We need the piece that joins a mower's blade disc to its motor shaft. Measured upward from the disc's upper face, the 7.98 mm shaft has a flat 0.5 mm deep over the first 7 mm and a 10 mm shoulder at 11 mm. Below that face the shaft runs on for 4.5 mm at its full diameter, into a recess in the disc, 8.2 mm wide at the mouth, that centres the disc. A fixed skirt on the motor, with a 17.2 mm bore and 24 mm outside, ends 9 mm up, and grass must be kept from winding into it. Round the skirt the motor's carrier has its underside 8.6 mm up, and four screw heads, 5.6 mm wide on a 43 mm circle, hang from it down to 5.4 mm. The disc is 3 mm thick and flat out to 23 mm radius, with three 4.5 mm holes on a 26 mm circle for stainless M4 x 10 screws with a locking patch. It turns at 2,800 rpm with up to 0.24 N m, and a lost blade pulls sideways with 16 N. The disc has to come off for service, in wet grass conditions. Make 30,000 a year.

The disc must run true, and its screws are undone and tightened over the years. That asks for metal threads and a face square to the bore. I turn the hub from 35 mm aluminium bar and cut the bore and the disc's face in one chucking, so they are square to each other. In the wet, the stainless screws and shaft corrode bare aluminium and seize in it, so the threads and the bore are greased at assembly, the disc screws' threads again at each service, and the bore and the set screw's thread whenever the hub comes off. A disc screw or set screw that turns in by finger has lost the grip of its patch and is replaced.

The flange is 7 mm thick, which is just what an M4 x 10 screw has left after the 3 mm disc. At 35 mm across it leaves metal outside the 26 mm screw circle, and turns 1.2 mm inside the motor's screw heads and 1.6 mm under the carrier. Above it a 16 mm boss reaches the shaft's shoulder at 11 mm, which sets the height. The boss enters the motor's skirt by 2 mm with 0.6 mm of room all round, and the flange stays 2 mm below the skirt. Grass would have to turn two corners to reach the shaft.

An M4 set screw with a locking patch, at mid-flange between two of the disc's screws, bears on the flat. Its tip is 2.5 mm across, so when the shaft tries to turn, the flat leans on the tip's edge, 1.25 mm off the axis. 0.24 N m at 1.25 mm is about 190 N, still little for an M4.

CAD program (FreeCAD, mm):

```python
"""Disc hub. About the face that the disc bears on."""

import FreeCAD as App
import Part
from FreeCAD import Vector

HUB_SCREW_R = 13
HUB_D, HUB_FLANGE, HUB_BOSS_D, HUB_HEIGHT, HUB_CHAMFER, SHAFT_D = 35, 7, 16, 11, 0.4, 8


def around(count, shape, start=0):
    return [shape.rotated(Vector(0, 0, 0), Vector(0, 0, 1), start + 360 * k / count) for k in range(count)]


def turned(profile):
    """A profile of (radius, z), revolved about z."""
    points = [Vector(r, 0, z) for r, z in profile]
    face = Part.Face(Part.makePolygon(points + points[:1]))
    return face.revolve(Vector(0, 0, 0), Vector(0, 0, 1), 360)


bore, boss, rim, c = SHAFT_D / 2, HUB_BOSS_D / 2, HUB_D / 2, HUB_CHAMFER
hub = turned([
    (bore, c), (bore + c, 0), (rim - c, 0), (rim, c), (rim, HUB_FLANGE),
    (boss, HUB_FLANGE), (boss, HUB_HEIGHT - c), (boss - c, HUB_HEIGHT), (bore, HUB_HEIGHT),
])

# M4: three for the disc, one for the set screw
disc_screws = around(3, Part.makeCylinder(2, HUB_FLANGE, Vector(HUB_SCREW_R, 0, 0)), 180)
set_screw = Part.makeCylinder(2, HUB_D, Vector(0, 0, HUB_FLANGE / 2), Vector(1, 0, 0))
hub = hub.cut(disc_screws + [set_screw])

result = hub
Part.show(result)
```
